- Quick-release plate under an SLR camera of up to 2 kg. It slides fore and aft to balance the camera, then is locked.
- Datum: the middle of the channel's floor at the tilt axis; y to the rear.
- Runs in a channel 60.2 wide with walls 9 high, from y = -78 to 40.
- Camera's base at z = 30, with its 1/4-20 thread at y = 45. The screw is 12 long and must enter the camera by 4 to 6.
- Two M4 levers come up through the floor at (±22, -53), with 9 of travel each way.
- A side screw presses on the plate at z = 4.
- Two M4 button heads, 7.6 across, stand on the floor at y = 0, anywhere within x = ±15.
- 40 a year, outdoors.

The camera sits 30 above the channel, so the piece is a flat slide with a raised seat at its rear, milled in one from 6061. One piece leaves no joint to work loose under the lens.

The slide is 60 wide, 126 long and 6 thick, so the side screw at 4 meets a full edge. The M4 threads for the levers are in its front end.

An opening of 44 x 62 clears the button heads. With the plate at the end of its travel, the rear edge is still 9 behind their centres.

The seat is 48 x 40 and hollow from below, with 3 mm walls. The hollow saves weight and gives the tripod screw's head its place. The roof is 7.5 thick, so a 12 mm screw enters the camera by 4.5.

The model, in build123d:

```python
"""Camera plate."""

from build123d import *

CLEAR = {2: 2.4, 3: 3.4, 4: 4.5, 5: 5.5, 6: 6.6, 8: 8.4}
SLIDE_W = 60
SLIDE_Y = (-61, 65)
SLIDE_T = 6
SLIDE_LEVER_AT = (22, -53)
RISER = (48, 40)
RISER_H = 30
RISER_WALL = 3
RISER_ROOF = 7.5
TRIPOD_Y = 45
DOWN = (Align.CENTER, Align.CENTER, Align.MAX)


def top(z):
    return Plane.XY.offset(z)


def rounded(size, radius, plane=Plane.XY, at=(0, 0)):
    with BuildSketch(plane) as sketch:
        with Locations(at):
            RectangleRounded(*size, radius)
    return sketch.sketch


def holes(plane, points, d, depth):
    with Locations(*(plane.location * Pos(*p) for p in points)):
        Cylinder(d / 2, depth, align=DOWN, mode=Mode.SUBTRACT)


def smaller(size, wall):
    return size[0] - 2 * wall, size[1] - 2 * wall


SLIDE_LEVERS = [(side * SLIDE_LEVER_AT[0], SLIDE_LEVER_AT[1]) for side in (1, -1)]

with BuildPart() as plate:
    extrude(rounded((SLIDE_W, SLIDE_Y[1] - SLIDE_Y[0]), 4, at=(0, sum(SLIDE_Y) / 2)), SLIDE_T)
    extrude(rounded(RISER, 7, at=(0, SLIDE_Y[1] - RISER[1] / 2)), RISER_H)
    extrude(rounded(smaller(RISER, RISER_WALL), 5.5, at=(0, SLIDE_Y[1] - RISER[1] / 2)), RISER_H - RISER_ROOF, mode=Mode.SUBTRACT)
    extrude(rounded((44, 62), 5.5, at=(0, -13)), SLIDE_T, mode=Mode.SUBTRACT)  # clears the button heads on the channel's floor over the whole travel
    holes(top(RISER_H), [(0, TRIPOD_Y)], CLEAR[6], RISER_ROOF)  # 1/4-20 UNC tripod screw
    holes(top(SLIDE_T), SLIDE_LEVERS, 4, SLIDE_T)

result = plate.part
```
